A sounder hangs on a strut under our instrument pod, and the pod's skin there is only 2.6 mm of formed plastic. Design what goes inside the skin to take the strut's load. 40 a year.

Zero is the centre of the transducer's stem. The stem is M16, comes up through the skin and gets a nut on top of your part. The strut has four bosses with M5 threads, 96 mm apart fore and aft and 26 mm across; they come up through the skin and end level with its inner face.

The skin is flat over an oval about 205 × 105 mm, centred 6 mm ahead of zero. A vent's nut, 21 mm across, sits on the centreline 78 mm behind zero.

Worst case, the strut catches something with both jets at full thrust: 110 N fore and aft, 93 mm below your part. The pod's inside is dry apart from condensation.

The catch puts 110 N × 93 mm = 10.2 N m on the joint. Across screws 96 mm apart, one pair pulls with 107 N while the other pair is pushed up. Plain washers would put that on small patches of thin skin, so a plate spreads it.

I cut it from 3 mm 5052 aluminium sheet by laser and deburr it. It needs no bends and no coating in a dry pod, and it is bonded to the skin so that both work together.

The outline is 132 × 84 mm. That leaves 18 mm beyond the screws fore and aft and 29 mm at the sides, and stops just short of the vent's nut. Corners of 30 mm radius keep it on the skin's flat oval and leave no sharp point to start a crack.

The stem passes through a 16.5 mm hole, and the four screws through 5.5 mm holes. The strut's bosses meet the plate's underside directly, so tightening clamps metal to strut and doesn't crush the skin.

CAD program (CadQuery, mm):

```python
"""Keel plate."""

import cadquery as cq

DOUBLER_T = 3
STRUT_SCREWS = (96, 26)
KEEL_PLATE = (132, 84, 30)
STEM_D = 16

width, height, corner_r = KEEL_PLATE

result = (
    cq.Workplane("XY")
    .box(width, height, DOUBLER_T, centered=(True, True, False))
    .edges("|Z")
    .fillet(corner_r)
    .faces(">Z")
    .workplane(origin=(0, 0, DOUBLER_T))
    .hole(STEM_D + 0.5)
    .faces(">Z")
    .workplane(origin=(0, 0, DOUBLER_T))
    .rarray(*STRUT_SCREWS, 2, 2)
    .hole(5.5)
)
```
